Between an engine's camshaft and a vacuum pump's rotor we need a drive piece that tolerates 0.3 mm of offset between the two axes. Measure along the rotor's axis from the end face of its journal.

A hardened tang stands on that face: 12 mm across flats, 20 mm long with round ends, 7.5 mm high. A pin's head, 15 mm across and 2 mm thick, sits on the tang and must keep your part from falling off, yet leave it some float. The camshaft's end lies at 10.6 mm, with a slot 8 mm wide and 6 mm deep right across it. Everything turns inside a 45 mm bore. Torque reaches 10 N m at a cold start; speed is up to 2,500 rpm, in oil mist. The fitter cannot see the slot as the pump goes on. Yearly need: 300,000.

Two sliding fits at right angles absorb an offset in any direction. The disc, 33 mm across and 7 mm thick, has a slot 12.3 mm wide that slides 0.6 mm each way along the tang. Two dogs, 7.8 mm wide, stand square to that slot and slide in the camshaft. The disc's thickness leaves 0.5 mm of axial float under the pin's head.

The dogs start 9 mm from the axis, clear of the pin's head, and run to the rim. At 10 N m each carries about 390 N, which bends its root to about 44 MPa at most. They are 8 mm high, so they reach the slot but not its bottom. Their last 1.4 mm tapers to find the slot blind.

Nothing is undercut along the axis, so the part can be pressed and sintered. It is hardened to 45 HRC for the sliding faces, tumbled and blackened.

CAD program (OpenSCAD, mm):

```openscad
// Coupling. z = 0 is the disc's face toward the journal; the dogs point to -z, toward the camshaft.

$fn = 96;

TANG_D = 20;
TANG_W = 12;
COUPLING_D = 33;
COUPLING_T = 7;
COUPLING_PLAY = 0.3;
DOG_W = 7.8;
DOG_H = 8;
DOG_INNER = 9;
DOG_LEAD = 1.4;

eps = 0.01;

module dogs() {
    height = DOG_H - DOG_LEAD;
    translate([0, 0, -COUPLING_T - height])
        linear_extrude(height + eps)
            intersection() {
                circle(d = COUPLING_D);
                for (side = [-1, 1])
                    translate([0, side * (COUPLING_D / 2 + DOG_INNER)])
                        offset(r = 1) offset(delta = -1)
                            square([DOG_W, COUPLING_D], center = true);
            }
}

// The dogs' tapered ends, which find the camshaft's slot; a land is left for the punch's rim.
module dog_leads() {
    end = -COUPLING_T - DOG_H;
    base = [DOG_W - 0.4, COUPLING_D / 2 - DOG_INNER - 1.4];
    tip = base - 2 * DOG_LEAD * tan(35) * [1, 1];
    for (side = [-1, 1])
        translate([0, side * (COUPLING_D / 2 + DOG_INNER - 0.6) / 2, end + DOG_LEAD])
            mirror([0, 0, 1])
                hull() {
                    linear_extrude(DOG_LEAD, scale = [tip.x / base.x, tip.y / base.y])
                        square(base, center = true);
                    translate([0, 0, -eps])
                        linear_extrude(eps)
                            square(base, center = true);
                }
}

module coupling_slot() {
    translate([0, 0, -COUPLING_T - eps])
        linear_extrude(COUPLING_T + 2 * eps)
            offset(r = 1) offset(delta = -1)
                intersection() {
                    circle(r = TANG_D / 2 + 0.6);
                    square([COUPLING_D, TANG_W + COUPLING_PLAY], center = true);
                }
}

// Sliding coupling whose dogs fit the camshaft's 8 mm slot
union() {
    difference() {
        translate([0, 0, -COUPLING_T])
            cylinder(d = COUPLING_D, h = COUPLING_T);
        coupling_slot();
    }
    dogs();
    dog_leads();
}
```
